- Backs the front rubber blade of a curved squeegee on a floor-drying robot.
- Datum: the floor, and the squeegee's middle line.
- The blade's rear face lies on an upright arc of 1,150 mm radius, with the ends forward, and reaches 472 mm to each side.
- The squeegee bar is above: stainless, underside 54 mm from the floor, front edge 6 mm ahead of the blade's rear face.
- Seven M5 × 12 thumb screws, evenly spread to 408 mm each side and 40 mm above the floor, come from the front through a 1.5 mm strap and the 3 mm blade.
- The lowest 20 mm of blade must be free to bend.
- Load: 70 N of blade drag at the floor.
- Always wet, with grit and detergent. 150 a year.

Drag hardly loads this piece: 70 N × 54 mm on a section 935 mm long gives less than 1 MPa at the top edge. The threads set the thickness. With 6.35 mm, an M5 screw finds nearly eight turns in the wall itself, so no nuts can drop off when a blade is changed. The screws pass right through and stand out by about 1 mm.

I cut a strip of 304 stainless flat and roll it to the 1,150 mm arc. The threads are tapped after rolling, so that they stand square to the curve.

The wall runs from the bar's underside down to 24 mm above the floor, which leaves that much blade free. It reaches 455 mm to each side, so the blade's tips stand past it. Its long edges are deburred, since hands and rubber meet them. It is welded to the bar and powder-coated with it.

CAD program (CadQuery, mm):

```python
"""Front wall."""

import math
import cadquery as cq

HEAVY = 6.35
STOUT = 7.94
FRONT_ARC = (1150, 403)
WALL_X = 455
BAR_Z = 62
WALL_Z = 24
STRAP_Z = 40
STRAP_SCREWS = 7
STRAP_X = 408

BAR_UNDER = BAR_Z - STOUT


def on_arc(arc, radius, x):
    """A place on a circle about the centre of a squeegee wall."""
    angle = math.asin(x / arc[0])
    return (radius * math.sin(angle), radius * math.cos(angle) - arc[0])


def strap_angles(arc):
    half = math.asin(STRAP_X / arc[0])
    return [half * (2 * k / (STRAP_SCREWS - 1) - 1) for k in range(STRAP_SCREWS)]


arc = FRONT_ARC
near = arc[0]
far = arc[0] + HEAVY
half_x = WALL_X
low = WALL_Z
high = BAR_UNDER
hole = 5

strip = (
    cq.Workplane("XY", origin=(0, 0, low))
    .moveTo(*on_arc(arc, near, -half_x))
    .threePointArc(on_arc(arc, near, 0), on_arc(arc, near, half_x))
    .lineTo(*on_arc(arc, far, half_x))
    .threePointArc(on_arc(arc, far, 0), on_arc(arc, far, -half_x))
    .close()
    .extrude(high - low)
)

drill = cq.Workplane("XZ", origin=(0, 0, STRAP_Z)).circle(hole / 2).extrude(18, both=True)
for angle in strap_angles(arc):
    strip = strip.cut(drill.rotate((0, -arc[0], 0), (0, -arc[0], 1), math.degrees(angle)))

result = strip
```
